The folding handle by which a stopped cleaning robot is towed turns on two posts, and this part ties the left post to the frame. Datum is the frame's top face at the robot's middle; x runs left, y rearward, in mm. The post's flat root stands at x 158, its axis at y 125 and height 117, with two M5 screws 14 either side of the axis on a line rising 18° to the rear. The frame has M5 threads at (146, 76) and (146, 108). The top cover rests on the part at height 171 and needs an M5 thread at (142, 89). An exhaust pipe runs fore and aft inside, reaching out to x 152, and its clip needs an M4 thread at y 92, height 63. From height 111 up, the waste tank's liner reaches out to x 133.7, and to x 138.7 ahead of y 77. Towing pulls this side rearward with 50 N at a grip 419 above the frame. 2,000 a year, indoors, dry.

Three faces are wanted: one on the frame, one upright for the post and one under the cover. A Z-shaped or C-shaped sheet has them all, so I laser-cut 3 mm S355 and bend it twice into a C. The upright lies between x 155 and 158, which leaves 3 mm to the pipe.

Towing gives 50 x 0.419 = 21 N m at the foot. The upright is 44 mm deep there, 968 mm³, so it sees 22 MPa. The foot is the weak place: over screws 32 mm apart the pull is 660 N, 9 mm from the upright. On half the foot's width that is about 180 MPa, half the yield, and the tie to the cover isn't counted.

From the foot the sheet widens rearward to reach the post, and the top tab is only 18 mm wide. Clinch nuts give the threads that 3 mm can't. Zinc plating is enough in the dry.

The part in CadQuery (millimetres):

```python
"""Left handle bracket. z counts from the floor, so the frame's top face, the brief's datum, is z = 431."""

import math
import cadquery as cq

PLATE = 3
CLEAR = {3: 3.4, 3.5: 4.2, 4: 4.5, 5: 5.5, 6: 6.6}  # clearance holes
CLINCH = {4: (5.4, 7.9), 5: (6.4, 8.7)}  # shank and body of self-clinching nuts
SIDES = (1, -1)
FRAME_Z = 431
BRACKET_TOPS = [(s * 142, 89) for s in SIDES]
BRACKET_TOP = 602
PIVOT_Y = 125
PIVOT_Z = 548
PIVOT_FACE = 195
HANDLE_DROOP = 3
HANDLE_SWING = 150
POST_L = 37
POST_BOLTS = 14
STOP_PIN_ANGLE, BRACKET_X = HANDLE_DROOP - HANDLE_SWING / 2, PIVOT_FACE - POST_L
BRACKET_FEET = [(s * 146, y) for s in SIDES for y in (76, 108)]
EXHAUST_CLIP = (92, 494)
REACH = 200


def polar(r, angle, about=(0, 0)):
    return about[0] + r * math.cos(math.radians(angle)), about[1] + r * math.sin(math.radians(angle))


def outline(corners):
    """A closed sketch through corners (u, v) or (u, v, radius)."""
    points = [c[:2] for c in corners]
    sketch = cq.Sketch().polygon([*points, points[0]])
    for u, v, r in [c for c in corners if len(c) == 3]:
        sketch = sketch.reset().vertices(cq.selectors.NearestToPointSelector((u, v, 0))).fillet(r)
    return sketch.reset()


PIVOT = (PIVOT_Y, PIVOT_Z)
PIVOT_SCREWS = [polar(POST_BOLTS, STOP_PIN_ANGLE + s * 90, PIVOT) for s in SIDES]

x = BRACKET_X
t = PLATE  # also the inside bend radius

folded = (
    cq.Workplane("XZ")
    .moveTo(133, FRAME_Z)
    .lineTo(x - 2 * t, FRAME_Z)
    .tangentArcPoint((x, FRAME_Z + 2 * t), relative=False)
    .lineTo(x, BRACKET_TOP - 2 * t)
    .tangentArcPoint((x - 2 * t, BRACKET_TOP), relative=False)
    .lineTo(134.5, BRACKET_TOP)
    .lineTo(134.5, BRACKET_TOP - t)
    .lineTo(x - 2 * t, BRACKET_TOP - t)
    .tangentArcPoint((x - t, BRACKET_TOP - 2 * t), relative=False)
    .lineTo(x - t, FRAME_Z + 2 * t)
    .tangentArcPoint((x - 2 * t, FRAME_Z + t), relative=False)
    .lineTo(133, FRAME_Z + t)
    .close()
    .extrude(REACH, both=True)
)

profile = outline([(70, 420), (114, 420), (114, 455, 10), (147, 528, 10), (147, 570, 8), (98, 574, 3), (98, 610),
                   (80, 610), (80, 574, 10), (70, 455, 10)])
bracket = folded.intersect(cq.Workplane("YZ").placeSketch(profile).extrude(REACH))

foot = cq.Workplane("XY", origin=(0, 0, FRAME_Z))
top = cq.Workplane("XY", origin=(0, 0, BRACKET_TOP))
side = cq.Workplane("YZ", origin=(x, 0, 0))

bracket = (
    bracket
    .cut(foot.pushPoints(BRACKET_FEET[:2]).circle(CLEAR[5] / 2).extrude(PLATE))
    .cut(top.pushPoints(BRACKET_TOPS[:1]).circle(CLINCH[5][0] / 2).extrude(-PLATE))
    .cut(side.pushPoints(PIVOT_SCREWS).circle(CLEAR[5] / 2).extrude(-PLATE))
    .cut(side.pushPoints([EXHAUST_CLIP]).circle(CLINCH[4][0] / 2).extrude(-PLATE))
)

result = bracket
```
